A welding robot is bolted to the top of a welded steel pedestal. This part lies between them and gives the robot a true seat. The datum is the robot's vertical axis on the seat, x forward.

- Above: the robot's foot, 344 mm square, with 18 mm holes at (±150, ±150) for M16 × 35 screws that pass 19 mm of foot and washer. Two 12 mm pins at (100, ±150) locate it. Behind the foot the robot's connector box, 220 mm wide, stands on the same face, back to x −268.
- Below: a welded plate, not flat, spanning x −268 to 260 and y ±264. It is 19 mm thick and has 22 mm holes at (150, ±236) and (−215, ±196) for M16 × 40 screws from below, over 2 mm laminated peel shims and under 3 mm washers.
- Load: 1,200 N m overturning in any direction, 750 N m of twist, 190 kg.
- Indoors, with spatter and dust.
- 1,500 a year.

The seat must be flat although the pedestal is not, so this is a loose plate that can be machined before it meets the weldment. The four shims are then peeled until it lies unstrained on them; otherwise the screws would bend it to the weldment's shape. I laser-cut it from 19.05 mm mild steel, 540 × 640 mm; the 540 covers the welded plate below from front to back.

Only a band 364 mm wide is milled, 1 mm deep. It holds the 344 mm foot with 10 mm to spare each side, and the rest stays as rolled. The robot's four M16 threads go through the remaining 18 mm, and the screws engage 35 − 19 = 16 mm, one diameter. At 1,200 N m two of them share 1,200 / 0.3 = 4 kN, which is light for M16. The pedestal's screws come from below into four more M16 threads outside the band, where the plate is full thickness.

The two pin holes are reamed 0.02 mm under size, so the pins press in. The edges carry chamfers of 0.4 to 1.4 mm for the hands that guide it. It weighs 50 kg, so a hoist does the lifting.

The model, in OpenSCAD:

```openscad
// Top plate.

$fn = 96;
eps = 0.01;

PRESS = 0.02;  // of the diameter, between a ring or dowel and the seat that it is pressed or glued into
EDGE = 0.4;  // chamfer of cut edges that a hand meets, on pieces too heavy to tumble

PLATE_T = 19.05;
TOP_PLATE = [540, 640];
PLATE_R = 10;
FACED = 1;  // the band of the top plate that is milled flat
FACED_W = 364;
BOLT = 16;
TOP_BOLTS = [for (p = [[150, 236], [-215, 196]], side = [1, -1]) [p.x, side * p.y]];
BASE_DOWELS = [for (y = [150, -150]) [100, y]];
BASE_DOWEL = 12;
BASE_BOLTS = [for (x = [150, -150], y = [150, -150]) [x, y]];

bottom = FACED - PLATE_T;


module plate() {
    rim = FACED + EDGE;
    hull()
        for (x = [-1, 1], y = [-1, 1])
            translate([x * (TOP_PLATE.x / 2 - PLATE_R), y * (TOP_PLATE.y / 2 - PLATE_R), 0])
                rotate_extrude()
                    polygon([
                        [0, bottom],
                        [PLATE_R - EDGE, bottom],
                        [PLATE_R, bottom + EDGE],
                        [PLATE_R, FACED - rim],
                        [PLATE_R - rim, FACED],
                        [0, FACED]
                    ]);
}


// The milled band along x, with its upper edges chamfered
module faced_band() {
    w = FACED_W / 2;
    top = EDGE + eps;
    rotate([90, 0, 90])
        linear_extrude(height = 2 * TOP_PLATE.x, center = true)
            polygon([
                [-w, 0],
                [w, 0],
                [w, FACED - EDGE],
                [w + top, FACED + eps],
                [-w - top, FACED + eps],
                [-w, FACED - EDGE]
            ]);
}


module holes(spots, d) {
    for (p = spots)
        translate([p.x, p.y, bottom - eps])
            cylinder(h = PLATE_T + 2 * eps, d = d);
}


difference() {
    plate();
    faced_band();
    holes(BASE_BOLTS, BOLT);
    holes(TOP_BOLTS, BOLT);
    holes(BASE_DOWELS, BASE_DOWEL - PRESS);
}
```
